An air hose and a signal cable pass down the middle of a robot's turning tool flange. They need a channel that keeps the gearbox grease out and turns a rotary union with the flange.

Heights are from the flange's tool face.

- Flange: bore of 39.94 mm from 8 to 24 mm. Nothing may stand below 8 mm.
- Gearbox: the channel passes through a spinning bore of 44 mm.
- Lip seal for a 40 mm shaft, from 158 to 165 mm.
- Union: spigot of 27.8 mm from 148 to 169 mm, with a key 4 mm wide that reaches 15.5 mm from the axis. A wider shoulder begins at 169 mm.
- Hose and cable ends, 10 mm across, sit 6 and 7 mm off the axis.
- Turns 270° each way at 300°/s; the union drags with up to 5 N m.
- 600 a year.

Seal and flange both call for about 40 mm, so one straight outside diameter of 40 mm serves both. It runs 2 mm clear inside the spinning gearbox bore. I turn it from C45 tube and grind the outside, since a seal lip needs a smooth track.

The lower end is pressed into the flange with 0.06 mm of interference. That grips far beyond the union's 5 N m and needs no screws in the grease space.

The tube runs from 8 to 168 mm, 1 mm short of the union's shoulder. Its top 70 mm is bored to 28 mm to locate the spigot, with a 4 mm keyway broached to 15.8 mm from the axis. That leaves 4.2 mm of wall behind the keyway. Below, where nothing has to fit, the bore opens to 32 mm for hose and cable.

The model, in CadQuery:

```python
"""Wrist tube."""

import cadquery as cq

FLANGE_DROP = 160
LEAD_IN = 1  # the chamfer of a seat, and of most turned edges
PILOT = 6
WRIST_MOTOR_Y = 10
WRIST_TUBE = 40
UNION_SPIGOT, UNION_KEY, UNION_KEYWAY = 28, 4, 15.8  # the wrist tube turns the rotary union by a key
WRIST_TUBE_TOP = FLANGE_DROP + WRIST_MOTOR_Y - 2

bottom, step = PILOT + 2, WRIST_TUBE_TOP - 70
outside, bore, spigot = WRIST_TUBE / 2, (WRIST_TUBE - 8) / 2, UNION_SPIGOT / 2

tube = (
    cq.Workplane("XZ")
    .polyline([
        (outside - LEAD_IN, bottom),
        (outside, bottom + LEAD_IN),
        (outside, WRIST_TUBE_TOP - LEAD_IN),
        (outside - LEAD_IN, WRIST_TUBE_TOP),
        (spigot + LEAD_IN, WRIST_TUBE_TOP),
        (spigot, WRIST_TUBE_TOP - LEAD_IN),
        (spigot, step + LEAD_IN),
        (spigot + LEAD_IN, step),
        (bore, step),
        (bore, bottom + LEAD_IN),
        (bore + LEAD_IN, bottom),
    ])
    .close()
    .revolve(360, (0, 0, 0), (0, 1, 0))
)

keyway = cq.Workplane("XY").box(UNION_KEYWAY, UNION_KEY, WRIST_TUBE_TOP, centered=(False, True, False))

result = tube.cut(keyway)
```
